The lid covers the ring-shaped mouth of an open samovar, with a hot flue standing through its middle. Heights are from the tank's rim.

- Rim: Ø256.5 over a rounded edge. The tank is Ø246.5 inside.
- Flue: Ø64.5, ending at 43 mm, about 300 °C. It grows upward with heat and may stand 0.8 mm off centre.
- A teapot stand sits in the flue with its flat underside at 44 mm, out to about Ø71. The lid must not touch it.
- Two wooden knobs, each with a flat Ø21 foot, are fixed by an M4 bolt and a nut below.
- Boiling makes about 0.5 g of steam a second. Pressure must not build up.
- Water that condenses on the lid must return to the tank.
- Lifted off by hand to fill; outdoors, in view.
- Quantity: 20,000 a year.

Weight alone holds this lid, so steam lifts it at under 80 Pa and cannot build pressure. It is drawn from 0.61 mm stainless 304, with its steps restruck, then trimmed, pierced and buffed.

The middle rises to an upturned collar with a Ø65.4 bore. That leaves 0.9 mm of play on the flue, which can slide as it grows. The collar ends at 42 mm, below the teapot stand. At the rim the lip has 1.1 mm of play to each side, so the lid can follow a flue that is off centre.

Just inside the rim a channel hangs 5.6 mm into the tank, 1.5 mm from the wall. Condensate runs down the sloped underside and drips from it into the water.

The knobs stand opposite each other on a band sloped at 13°, over Ø4.5 holes. Between them a small blister carries a Ø4 steam vent. Shallow steps stiffen the thin sheet.

The model, in OpenSCAD:

```openscad
// Lid. Heights here are from the table the samovar stands on; the tank's rim is at RIM_Z.

$fn = 96;

LID_T = 0.61;
M4_CLEAR = 4.5;
RIM_Z = 335.5;
LID_Z = 377.5;
LID_R = 130;
KNOB_R = 112;
KNOB_Z = 342;
KNOB_TILT = 13;
LID_COLLAR_R = 33.3;  // the dome runs into a rounded, upturned collar that finds the flue
// a channel enters the tank and returns the condensate
DRIP_R0 = 118.2;
DRIP_R1 = 121.1;
DRIP_Z = RIM_Z - 5;
BLISTER_R = 7;
BLISTER_H = 3;
STEAM_D = 4;
STEAM_TILT = 30;

// The point of the lid's outer band that lies s down the slope from a knob.
function on_lid(s) = [KNOB_R + s * cos(KNOB_TILT), KNOB_Z - s * sin(KNOB_TILT)];

// x, y, corner radius
LID = [
    [LID_COLLAR_R, LID_Z, 0],
    [LID_COLLAR_R, 374.5, 4],
    [52, 366.5, 6],
    [56.5, 359, 2],
    [76.5, 355, 3],
    [79.5, 352, 2],
    [98.5, 347.5, 3],
    [each on_lid(-11.5), 2],
    [each on_lid(6), 2.8],
    [DRIP_R0, DRIP_Z, 1.4],
    [DRIP_R1, DRIP_Z, 1.4],
    [DRIP_R1, RIM_Z + LID_T, 2],
    [LID_R, RIM_Z + LID_T, 2],
    [LID_R, 334, 0]
];

module knob_seat() {
    translate([KNOB_R, 0, KNOB_Z]) rotate([0, KNOB_TILT, 0]) children();
}

module on_blister() {
    rotate([0, 0, 90]) knob_seat() translate([-2, 0, BLISTER_H - BLISTER_R]) children();
}

function xy(p) = [p[0], p[1]];
function left(heading) = [-sin(heading), cos(heading)];

// The rounded line through the corners, shifted to its left by t.
function rounded_line(corners, t) =
    let (
        last = len(corners) - 1,
        headings = [for (i = [0 : last - 1])
            atan2(corners[i + 1][1] - corners[i][1], corners[i + 1][0] - corners[i][0])]
    )
    [
        xy(corners[0]) + t * left(headings[0]),
        for (i = [1 : last - 1])
            let (
                h = headings[i - 1],
                turn = headings[i] - h,
                r = sign(turn) * corners[i][2],  // positive in a left turn
                centre = xy(corners[i]) + r * (left(h) + left(headings[i])) / (1 + cos(turn)),
                steps = ceil(abs(turn) / 6)
            )
            for (j = [0 : steps]) centre + (t - r) * left(h + turn * j / steps),
        xy(corners[last]) + t * left(headings[last - 1])
    ];

// The section of a sheet that lies left of a line through [x, y, corner radius]; right of it if t is negative.
module sheet_section(corners, t) {
    near = rounded_line(corners, 0);
    far = rounded_line(corners, t);
    polygon(concat(near, [for (i = [len(far) - 1 : -1 : 0]) far[i]]));
}

module blister_cap() {
    intersection() {
        sphere(BLISTER_R);
        translate([-BLISTER_R, -BLISTER_R, BLISTER_R - BLISTER_H - LID_T / 2])
            cube(2 * BLISTER_R);
    }
}

module drawn_lid(profile = LID) {
    difference() {
        union() {
            rotate_extrude($fn = 240) sheet_section(profile, -LID_T);
            on_blister() blister_cap();
        }
        on_blister() sphere(BLISTER_R - LID_T);
    }
}

module knob_hole() {
    knob_seat() cylinder(h = 4, d = M4_CLEAR, center = true);
}

module steam_hole() {
    on_blister() rotate([-STEAM_TILT, 0, 0]) cylinder(h = BLISTER_R + 1, d = STEAM_D);
}

difference() {
    drawn_lid();
    for (a = [0, 180]) rotate([0, 0, a]) knob_hole();
    steam_hole();
}
```
